- The only electrical link between a transformer's laminated upper yoke and its earthed frame. Everything else insulates the core.
- Datum: the yoke's centre; y toward the rear, z up (mm).
- Yoke: the outermost book of 0.3 mm sheets lies from y 122 to 130 and from z −35 to 35. The strip is laid in at y 122 while the sheets are loose; clamping then closes them on it.
- Frame: a bare steel pad, 30 square, with its top at z 65 and an M8 thread at y 170. The beam that carries it has its inner face at y 140 and slides in from the rear, under the strip.
- An M8 bolt with a washer 16 across holds the frame end.
- It carries only the small current that the windings induce in the core; no mechanical load.
- Indoors, −25 to 40 °C, for decades without attention.
- 300 a year.

Good contact at both ends, without disturbing the yoke, is what this part must give. Soft copper beds against the sheets, and tin keeps the joints with steel from corroding. It is laser-cut from 1 mm sheet and folded once.

- **1 thick:** the thin sheets have to close round it, and a thicker strip would hold them further apart.
- **35 in the yoke:** the upright leg reaches down to the yoke's centre line, which gives 20 × 35 = 700 mm² of contact on each face.
- **20 wide:** the 16 mm washer lies wholly on copper. Beside the 9 mm hole 11 mm² remain, ample for a current this small.
- **One right-angle bend, inside radius 2:** the leg rises 17 clear of the beam's inner face, then turns rearward at the height of the pad. The level tail lets the beam slide in beneath it. It ends at y 184, just inside the pad's edge.

The part in CadQuery (millimetres):

```python
"""Earth strip. y and z run from the yoke's centre, x from the strip's own middle, which stands at x = -170 on the yoke."""

import cadquery as cq

FOOT_TOP = 70
CORE_STEPS = ((180, 128), (170, 160), (160, 180), (140, 210), (120, 230), (100, 244), (70, 260))
CORE_W, CORE_Y = CORE_STEPS[0][0], CORE_STEPS[-1][1] / 2
WINDOW_H = 915
YOKE_PAD_T = 5
LOW_YOKE_Z = FOOT_TOP + YOKE_PAD_T + CORE_W / 2
LIMB_L = WINDOW_H + CORE_W  # between the yokes' centre lines
TOP_YOKE_Z = LOW_YOKE_Z + LIMB_L
EARTH_STRIP_W = 20
EARTH_STRIP_T = 1
EARTH_STRIP_IN = 35
EARTH_STRIP_BEND, EARTH_STRIP_END = 2, 14
EARTH_PAD_T = 10
BEAM_H = 110
BEAM_W = 60
TOP_BEAM_Z = 1260
TIE_T = 8
TIE_STRIP_T = 2
BEAM_IN = CORE_Y + TIE_STRIP_T + TIE_T
BEAM_Y = BEAM_IN + BEAM_W / 2
TOP_BEAM_TOP = TOP_BEAM_Z + BEAM_H / 2
CLEAR = {3: 3.1, 5: 5.5, 6: 6.6, 8: 9, 10: 11, 12: 13.5, 16: 17.5}

EARTH_STRIP_Y = CORE_STEPS[-2][1] / 2 + EARTH_STRIP_T / 2
EARTH_STRIP_Z = CORE_STEPS[-1][0] / 2 - EARTH_STRIP_IN  # its end, from the yoke's centre line
EARTH_PAD_TOP = TOP_BEAM_TOP + EARTH_PAD_T

top = EARTH_PAD_TOP - TOP_YOKE_Z + EARTH_STRIP_T / 2
y_out, y_in = EARTH_STRIP_Y - EARTH_STRIP_T / 2, EARTH_STRIP_Y + EARTH_STRIP_T / 2
z_out, z_in = top + EARTH_STRIP_T / 2, top - EARTH_STRIP_T / 2
y_end = BEAM_Y + EARTH_STRIP_END
y_bend, z_bend = y_in + EARTH_STRIP_BEND, z_in - EARTH_STRIP_BEND  # centre of the bend

strip = (
    cq.Workplane("YZ")
    .moveTo(y_out, EARTH_STRIP_Z)
    .lineTo(y_out, z_bend)
    .tangentArcPoint((y_bend, z_out), relative=False)
    .lineTo(y_end, z_out)
    .lineTo(y_end, z_in)
    .lineTo(y_bend, z_in)
    .tangentArcPoint((y_in, z_bend), relative=False)
    .lineTo(y_in, EARTH_STRIP_Z)
    .close()
    .extrude(EARTH_STRIP_W / 2, both=True)
    .faces(">Z")
    .workplane(origin=(0, BEAM_Y, 0))
    .hole(CLEAR[8])
)

result = strip
```
